Closes one end of a small counter's case; the same piece should serve both ends. Datums: the faceplate's rear face, and the end of the case body, taken at the faceplate.

- Body: ABS, open to the front and at both ends, 21 mm wide and 22.5 deep outside, walls 1.05, sides and end faces leaning in 0.5 degrees toward the rear. Joined for good.
- Spindle: 2.96 mm, turning, 11 mm behind the faceplate.
- Thrust: the drum's hub, 4.6 mm across, runs on a face 1.65 mm outside the body's end. The drum is 17.8 mm across, its rim only 0.1 higher than the hub's end.
- Window: a pane 18.4 wide and 0.8 thick, its middle 1.5 mm behind the faceplate. It ends 3.65 outside the body's end.
- Dowel: 1.5 mm, 20.2 behind the faceplate and 7.6 to one side, ending 2.75 outside the body's end.
- Room: 5.2 mm outside the body's end.
- Light hand-driven loads, indoors. 2,000 a year.

With 2,000 a year from one shape, a mould pays. ABS matches the body, so solvent cement joins them.

The piece is a tray with a 1 mm floor. Its rim, 2.75 mm high at the front and 2.95 at the rear to meet the leaning end, carries on the body's outline. Lips 1 mm thick enter the body by 1.0 to 1.1 with 0.1 of play and keep the two in line.

- **Spindle:** a 5.5 mm boss stands 0.1 above the floor and takes the hub, so the drum's rim clears the floor by 0.2. The 3 mm bearing is reamed after moulding, where the gate stood.
- **Window:** it ends beyond the floor, so a rib 2 mm high outside makes depth for its groove. The groove is 1 mm wide and 18.8 long, with a chamfered mouth.
- **Either end:** turned over, the dowel changes sides. Both rear corners therefore have a 1.55 mm hole.

The part in CadQuery (millimetres):

```python
"""End plate. A tray with its outer face on z = 0. Both rear corners have a hole for the dowel, so that it serves at either end."""

from math import radians, tan
import cadquery as cq

SPINDLE_Y = -11
LEAD_IN, BREAK = 0.3, 0.2  # chamfers
DRAFT = 0.5
SPINDLE_BORE_D = 3
CASE_W, CASE_H, CASE_DEPTH, BODY_H, SEAM = 21, 24, 22.5, 18.5, 0.3
RIB_T, RIB_H, LUG_PITCH, LUG_R = 3.2, 2, 16, 1.3
CASE_WALL, FLOOR_T, RIM_T = 1.05, 1, 1.2
LIP_T, LIP_TOP, LIP_PLAY, LIP_L, LIP_PITCH = 1, 3.9, 0.1, 3, 13
DOWEL_X, DOWEL_Y = 7.6, -20.2  # the dowel keeps the end plates in line
DOWEL_HOLE_D = 1.55
THRUST_D, THRUST_TOP = 5.5, 1.1
PANE_W = 18.4
PANE_H = 25.8
PANE_Y = -1.5
PANE_PLAY = 0.4
PANE_SLOT = 1
GROOVE_FLOOR = (CASE_H - PANE_H - PANE_PLAY) / 2


def case_plan(inset, beyond=0):
    """The case's outline seen from its end, inset at the sides and the rear, and run on beyond the front."""
    depth = CASE_DEPTH - inset
    front, rear = (CASE_W / 2 - inset + y * tan(radians(DRAFT)) for y in (beyond, -depth))
    return [(front, beyond), (-front, beyond), (-rear, -depth), (rear, -depth), (front, beyond)]


rim_h = (CASE_H - BODY_H) / 2
slope = tan(radians(DRAFT))

# The rear corners and the outer edges are broken like the body's
plan = cq.Sketch().polygon(case_plan(0)).vertices("<Y").chamfer(SEAM).reset()
plate = cq.Workplane("XY", origin=(0, 0, SEAM)).placeSketch(plan).extrude(LIP_TOP, taper=DRAFT)
plate = plate.union(
    cq.Workplane("XY", origin=(0, 0, SEAM)).placeSketch(plan).extrude(-SEAM, taper=45)
)
above_rim = (
    cq.Workplane("YZ")
    .polyline(
        [
            (1, rim_h - slope),
            (1, 2 * LIP_TOP),
            (-CASE_DEPTH - 1, 2 * LIP_TOP),
            (-CASE_DEPTH - 1, rim_h + (CASE_DEPTH + 1) * slope),
        ]
    )
    .close()
    .extrude(CASE_W, both=True)
)
plate = plate.cut(above_rim)

# The seam groove round the sides and the rear
plate = plate.faces(">Z").edges("not >Y").chamfer(SEAM)
tray = (
    cq.Workplane("XY", origin=(0, 0, LIP_TOP))
    .polyline(case_plan(RIM_T, beyond=1)[:-1])
    .close()
    .extrude(FLOOR_T - LIP_TOP, taper=DRAFT)
)
plate = plate.cut(tray)

# Lips that locate the body
lips = (
    cq.Sketch()
    .push([(0, SPINDLE_Y - LIP_PITCH / 2), (0, SPINDLE_Y + LIP_PITCH / 2)])
    .rect(CASE_W, LIP_L)
    .reset()
    .push([(0, -CASE_DEPTH)])
    .rect(LIP_L, LIP_PITCH)
    .reset()
    .polygon(case_plan(CASE_WALL + LIP_PLAY), mode="i")
    .polygon(case_plan(CASE_WALL + LIP_PLAY + LIP_T), mode="s")
)
plate = plate.union(
    cq.Workplane("XY", origin=(0, 0, FLOOR_T))
    .placeSketch(lips)
    .extrude(LIP_TOP - FLOOR_T, taper=DRAFT)
)
plate = plate.faces(">Z").edges().chamfer(BREAK)

# Outer rib, grooved from inside for the window, which stands in such a groove at both ends
rib = (
    cq.Workplane("XY", origin=(0, -RIB_T / 2, SEAM))
    .rect(CASE_W, RIB_T)
    .extrude(-SEAM - RIB_H)
)
lugs = (
    cq.Workplane("XY", origin=(0, -RIB_T, SEAM))
    .rarray(LUG_PITCH, 1, 2, 1)
    .circle(LUG_R)
    .extrude(-SEAM - RIB_H)
)
outline = (
    cq.Workplane("XY", origin=(0, 0, SEAM))
    .polyline(case_plan(0)[:-1])
    .close()
    .extrude(-SEAM - RIB_H)
)
plate = plate.union(rib.union(lugs).intersect(outline))

flare = 2 * (LIP_TOP - GROOVE_FLOOR) * slope
groove = (
    cq.Workplane("XY", origin=(0, PANE_Y, LIP_TOP))
    .rect(PANE_W + PANE_PLAY + flare, PANE_SLOT + flare)
    .extrude(GROOVE_FLOOR - LIP_TOP, taper=DRAFT)
)
plate = plate.cut(groove)
mouth = cq.selectors.BoxSelector(
    (-1, PANE_Y - PANE_SLOT, FLOOR_T - 0.01), (1, PANE_Y + PANE_SLOT, FLOOR_T + 0.01)
)
plate = plate.edges(mouth).chamfer(LEAD_IN)  # a lead-in for the window

# The boss that carries the drums
plate = plate.union(
    cq.Workplane("XY", origin=(0, SPINDLE_Y, 0)).circle(THRUST_D / 2).extrude(THRUST_TOP)
)
plate = plate.cut(
    cq.Workplane("XY", origin=(0, SPINDLE_Y, 0))
    .circle(SPINDLE_BORE_D / 2)
    .extrude(LIP_TOP, both=True)
)
plate = plate.cut(
    cq.Workplane("XY", origin=(0, DOWEL_Y, 0))
    .rarray(2 * DOWEL_X, 1, 2, 1)
    .circle(DOWEL_HOLE_D / 2)
    .extrude(LIP_TOP, both=True)
)

result = plate
```
